Two cameras on top of a facade robot watch the glass. Each sits in a weatherproof housing that is tilted by hand.

- Datum: the tilting axis, along x; y points to the glass, z up.
- Bracket: two cheeks, 86 mm apart inside, with M5 screws on the axis. Its floor lies 84.5 mm below the axis.
- Tilt: 25° each way. A 2.9 mm tapping screw, 22 mm below the axis on the robot's outer side (left on one housing, right on the other), runs in a slot of the cheek as the stop.
- Lid: 86 mm square, flat, on the glass side at y 38. Tapping screws of 2.9 mm at x and z ±37 hold it.
- The camera is itself sealed. It is fixed to the lid and reaches 42 mm behind it, 42 wide and 38 high.
- One 5 mm cable comes from below.
- Sun, rain and spray; 40 a year.

A closed box with screw bosses at 40 a year is a print, not a moulding. ASA keeps its strength in sunlight.

The bracket and the lid fix the width and height at 86 mm. I make the box 78 mm deep with 2 mm walls, open only toward the lid. Behind the camera 34 mm remain for the cable to bend, and the cable enters by a 7 mm hole in the underside. The farthest lower corner swings on a radius of 59 mm, well clear of the bracket's floor.

A 2 mm wall cannot hold the pivot screws. A rib inside each side makes it 14 mm thick there, with a bore for a melted-in M5 insert on the axis and a pilot hole for the stop screw below it. Posts in the four corners take the lid's screws.

The holes in the ribs are 12 mm deep. Sides of 11 mm would let them run right through, and the stop screw fills only one of its two pilot holes, so rain would get in by the other, 2.3 mm wide. In 14 mm the holes end blind, with 2 mm left behind them, and 8 mm remain on each side of the camera. Spray can still get in from below, by the 1 mm gap round the cable; this must be filled with silicone once the cable is in.

The box is printed on its closed face. Ribs and posts grow straight up from that face, so they need no supports.

The part in CadQuery (millimetres):

```python
"""Camera housing."""

import cadquery as cq

SIDES = (-1, 1)  # left, right
PILOT_HOLE = 2.3
POD = (86, 78, 86)
POD_WALL = 2
POD_SCREWS = 37
POD_PEG = 22

POD_CORNERS = [(a * POD_SCREWS, b * POD_SCREWS) for a in SIDES for b in SIDES]
POD_BACK = POD[1] - 40

w, d, h = POD
back = cq.Workplane("XZ", origin=(0, POD_BACK, 0))

# about its pivot; open toward the wall
pod = back.rect(w, h).extrude(d).edges("|Y").fillet(4).faces("<Y").edges().chamfer(1.5)

posts = (
    back.pushPoints([(a * 1.03, b * 1.03) for a, b in POD_CORNERS])
    .rect(10, 10)
    .extrude(d - POD_WALL)
    .edges("|Y")
    .fillet(3)
)
cavity = back.rect(w - 2 * POD_WALL, h - 2 * POD_WALL).extrude(d - POD_WALL).cut(posts)
pod = pod.cut(cavity)

for s in SIDES:  # ribs for the pivot's inserts and the stop screw, thick enough for their holes to end blind
    rib = (
        cq.Workplane("XY")
        .box(13, 8 - (POD_BACK - d + 1), POD_PEG + 12, centered=(True, False, False))
        .translate((s * (w / 2 - 7.5), POD_BACK - d + 1, -POD_PEG - 5))
    )
    side = cq.Workplane("YZ", origin=(s * w / 2, 0, 0))
    pod = (
        pod.union(rib)
        .cut(side.circle(5.92 / 2).extrude(-s * 12))
        .cut(side.center(0, -POD_PEG).circle(PILOT_HOLE / 2).extrude(-s * 12))
    )

pod = pod.cut(back.pushPoints(POD_CORNERS).circle(PILOT_HOLE / 2).extrude(12))
pod = pod.cut(cq.Workplane("XY", origin=(0, -22, -h / 2)).circle(7 / 2).extrude(POD_WALL + 1))  # cable

result = pod
```
